A stepper motor drives the claw of an underwater robot. It hangs on a plate behind it, and this part carries the plate's load past the motor's −x side to the claw's fork.

Measured from the plate's rear face along the motor's axis, z:

- Plate: 7 thick, with 3.7 mm holes at x −26.5, y ±15.5, and an M4 screw at x −26.5, y 0 that runs on into the fork.
- Motor: 42.3 square, from z 7 to 45.
- Fork: a prong, 10 × 43, spans x −31.5 to −21.5 and ends at z 52. It is plain up to z 66.
- Plate and prong have a 4 mm bevel on the outer −y corner.
- Load: 170 N, push or pull.
- A rail passes 52 from the axis as the claw turns.
- Sea water. 40 a year.

With 170 N on a 10 × 43 section the stress is only 0.4 MPa, so location matters here, not strength. I continue the prong's section, bevel included, from the plate to the fork. That leaves 0.35 beside the motor.

Two 3.4 mm pegs, 4 long, enter the plate's holes and fix position and angle. At the other end a cuff, 13 deep, slips over the prong with 0.15 play all round and a 1.45 wall. The cuff also grows inward, so it starts to widen only at z 46, just past the motor's front.

A 4.5 mm hole runs the whole length for the M4 screw, which takes the pull; the post takes the push. Pegs and cuff are simple to print in PA12 and need no machining. A shallow groove runs round the cuff.

The model, in CadQuery:

```python
"""Mirrored post."""

import cadquery as cq

PRINTED_SLIP = 0.3
SEAM = 0.25
MOTOR_HOLES = 31
ARM_W = 63
ARM_H = 43
PRONG_T = 10
BACK_T = 7
PRONG_X, ARM_BEVEL = (ARM_W - PRONG_T) / 2, 4
CUFF_Z, CUFF_GROW, PRONG_Z = (46, 50, 65), 1.6, 52
PEG_D, PEG_L = 3.4, 4
CLEAR = {2.2: 2.5, 3: 3.4, 4: 4.5, 6: 6.6}


def both(size):
    return -size / 2, size / 2


def prism(z0, z1, *wires):
    """Extrudes wires drawn at z0 up to z1."""
    return cq.Workplane("XY", origin=(0, 0, z0)).newObject(wires).toPending().extrude(z1 - z0)


def arm_flank(side):
    """The outer face of plate, post and prong, bevelled at its -y corner."""
    return [(side * (ARM_W / 2 - ARM_BEVEL), -ARM_H / 2), (side * ARM_W / 2, ARM_BEVEL - ARM_H / 2), (side * ARM_W / 2, ARM_H / 2)][::side]


def prong_section(side, z, grow=0):
    points = arm_flank(side) + [(side * (ARM_W / 2 - PRONG_T), -side * y) for y in both(ARM_H)]
    wire = cq.Wire.makePolygon([cq.Vector(x, y, z) for x, y in points], close=True)
    wire = wire.fillet2D(1, wire.Vertices())
    return wire.offset2D(grow, "arc")[0] if grow else wire


def make_motor_post(side=1):
    flare = cq.Solid.makeLoft([prong_section(side, CUFF_Z[0]), prong_section(side, CUFF_Z[1], CUFF_GROW)])
    groove_z = PRONG_Z - 3 * SEAM
    groove = prism(
        groove_z,
        PRONG_Z - SEAM,
        prong_section(side, groove_z, CUFF_GROW),
        prong_section(side, groove_z, CUFF_GROW - SEAM),
    )
    socket = prism(PRONG_Z, CUFF_Z[2], prong_section(side, PRONG_Z, PRINTED_SLIP / 2))
    pegs = (
        cq.Workplane("XY", origin=(0, 0, BACK_T - PEG_L))
        .pushPoints([(side * PRONG_X, y) for y in both(MOTOR_HOLES)])
        .circle(PEG_D / 2)
        .extrude(PEG_L)
        .faces("<Z")
        .edges()
        .chamfer(0.5)
    )
    bore = (
        cq.Workplane("XY", origin=(side * PRONG_X, 0, BACK_T))
        .circle(CLEAR[4] / 2)
        .extrude(PRONG_Z - BACK_T)
    )
    return (
        prism(BACK_T, CUFF_Z[0], prong_section(side, BACK_T))
        .union(cq.Workplane(obj=flare))
        .union(prism(CUFF_Z[1], CUFF_Z[2], prong_section(side, CUFF_Z[1], CUFF_GROW)))
        .cut(groove)
        .cut(socket)
        .union(pegs)
        .cut(bore)
    )


result = make_motor_post(-1)
```
